At the back of a robot's base, supply cables plug in and one harness goes on into the arm. This part encloses that junction. Datum: the base's rear face is x 0, the foot plane z 0, y to the left.

- Base face: 400 wide at its foot, z 2 to 176, with M6 threads at y ±158, z 40 and 130, and an earth thread at y 130, z 90.
- Harness, 23 thick, leaves at y 50, z 106 through a split seal for a 70 hole, 16 wide. Its bracket needs two M6 below it, at y 50.5 and 70.5, z 43.7.
- A flat rear plate carries the sockets: eight M6 at y ±46 and ±174, z 15 and 161.
- A flat lid on top: eight M6 at x −10 and −145, y ±64 and ±190.
- Both covers seal on gaskets against splashes.
- 1,500 a year.

Gaskets need broad flat rims and the cover screws need depth for threads, while the rest can be thin. A cored sand casting in A356 gives both in one piece; folded sheet would need frames welded in.

The box is 155 long, 400 wide and 172 high, with 8 mm walls. Round both openings the metal is 20 mm thick and at least 20 wide, enough for M6 threads 13 deep under the gasket. One opening faces up and one back, so a fitter can reach the plugs from above while the sockets sit in the rear plate.

Where the harness leaves, the wall grows to 16 mm to match the seal. That thick patch runs on down to the floor, which gives the bracket's two screws their thread. Lid seat, plate seat and harness bore are milled from three sides; the outside is painted.

The part in CadQuery (millimetres):

```python
"""Connector box."""

import math
import cadquery as cq

LEAD = 1  # lead-in of bores, spigots and shaft ends
CLEARANCE = {3: 3.4, 4: 4.5, 5: 5.5, 6: 6.6, 8: 9, 10: 11, 12: 13.5, 16: 17.5, 24: 30}
BASE_RIM = 2
BOX = (155, 400, 172)
BOX_WALL, BOX_RIM, BOX_WINDOW = 8, 20, (340, 120)
BOX_SCREW_Y, BOX_SCREW_Z, LID_SCREW_Y, PLATE_SCREW_Y = 158, (40, 130), (64, 190), (46, 174)
BOX_ENTRY = (70, 16)  # bore and wall where the harness leaves
POWER_SOCKET = (-50, 106)
EARTH_SCREW = (130, 90)
BRACKET_HOLES = [(-48, -10), (-48, 10)]
BRACKET_CLIP = (10, 11)  # the clip's nut: across, and below the tip
CLIP_BAND = 2.8
BASE_BUNDLE = 23

QUARTERS = [(1, 1), (-1, 1), (-1, -1), (1, -1)]


def quartered(points):
    return [(a * x, b * y) for a, b in QUARTERS for x, y in points]


BOX_MIDDLE = BASE_RIM + BOX[2] / 2
BOX_SCREWS = [(k * BOX_SCREW_Y, z) for k in (1, -1) for z in BOX_SCREW_Z]
PLATE_SCREWS = [(y, BOX_MIDDLE + z) for y, z in quartered([(y, BOX[2] / 2 - 13) for y in PLATE_SCREW_Y])]
LID_SCREWS = [(x - BOX[0] / 2, y) for x, y in quartered([((BOX[0] - BOX_RIM) / 2, y) for y in LID_SCREW_Y])]
BOX_ENTRY_AT = (-POWER_SOCKET[0], POWER_SOCKET[1])


def bracket_shift(bundle):
    """From the middle of a bundle to the corner of the bracket that holds it."""
    return -bundle / 2 - CLIP_BAND, clip_reach(bundle) - BRACKET_CLIP[0]


def clip_reach(bundle):
    return bundle / 2 + 9


length, width, height = BOX
entry, wall = BOX_ENTRY
y, z = BOX_ENTRY_AT
top = BASE_RIM + height

# x = 0 lies against the base.
body = (
    cq.Workplane("XY", origin=(-length, 0, BASE_RIM))
    .box(length, width, height, centered=(False, True, False))
    .edges("|X and <Z")
    .fillet(2)
)

# the wall is thicker round the cable entry, within tangents to two circles
boss_r, foot_r = entry / 2 + 10, 36
rise = (foot_r - boss_r) / (z - BASE_RIM)
run = math.sqrt(1 - rise**2)
boss = (
    cq.Workplane("YZ", origin=(-wall, 0, 0))
    .moveTo(y + foot_r * run, BASE_RIM + foot_r * rise)
    .lineTo(y + boss_r * run, z + boss_r * rise)
    .threePointArc((y, z + boss_r), (y - boss_r * run, z + boss_r * rise))
    .lineTo(y - foot_r * run, BASE_RIM + foot_r * rise)
    .close()
    .extrude(wall)
)

room = (
    cq.Workplane("XY", origin=((BOX_RIM - length - BOX_WALL) / 2, 0, BASE_RIM + BOX_WALL))
    .rect(length - BOX_RIM - BOX_WALL, width - 2 * BOX_WALL)
    .extrude(height - BOX_WALL - BOX_RIM)
    .edges("|Z")
    .fillet(8)
    .cut(boss)
)
lid_window = (
    cq.Workplane("XY", origin=(-length / 2, 0, top))
    .rect(length - 2 * BOX_RIM, width - 2 * BOX_RIM)
    .extrude(-BOX_RIM)
    .edges("|Z")
    .fillet(8)
)
plate_window = (
    cq.Workplane("YZ", origin=(-length, 0, BOX_MIDDLE))
    .rect(*BOX_WINDOW)
    .extrude(BOX_RIM)
    .edges("|X")
    .fillet(8)
)
body = body.cut(room).cut(lid_window).cut(plate_window)

# cable entry
bore = cq.Workplane("YZ", origin=(-wall, y, z)).circle(entry / 2).extrude(wall)
body = (
    body.cut(bore)
    .edges("%CIRCLE")
    .filter(lambda e: abs(e.radius() - entry / 2) < 0.01)
    .chamfer(LEAD)
)

lid_screws = cq.Workplane("XY", origin=(0, 0, top)).pushPoints(LID_SCREWS).circle(3).extrude(-13)
plate_screws = cq.Workplane("YZ", origin=(-length, 0, 0)).pushPoints(PLATE_SCREWS).circle(3).extrude(13)
base_screws = (
    cq.Workplane("YZ")
    .pushPoints([*BOX_SCREWS, EARTH_SCREW])
    .circle(CLEARANCE[6] / 2)
    .extrude(-BOX_WALL - 1)
)

# the threads for a bracket that holds a bundle over the cable entry; its foot points down
a, b = bracket_shift(BASE_BUNDLE)
bracket_screws = (
    cq.Workplane("YZ", origin=(-wall, y, z))
    .pushPoints([(v + b, u + a) for u, v in BRACKET_HOLES])
    .circle(3)
    .extrude(11)
)

result = body.cut(lid_screws).cut(plate_screws).cut(base_screws).cut(bracket_screws)
```
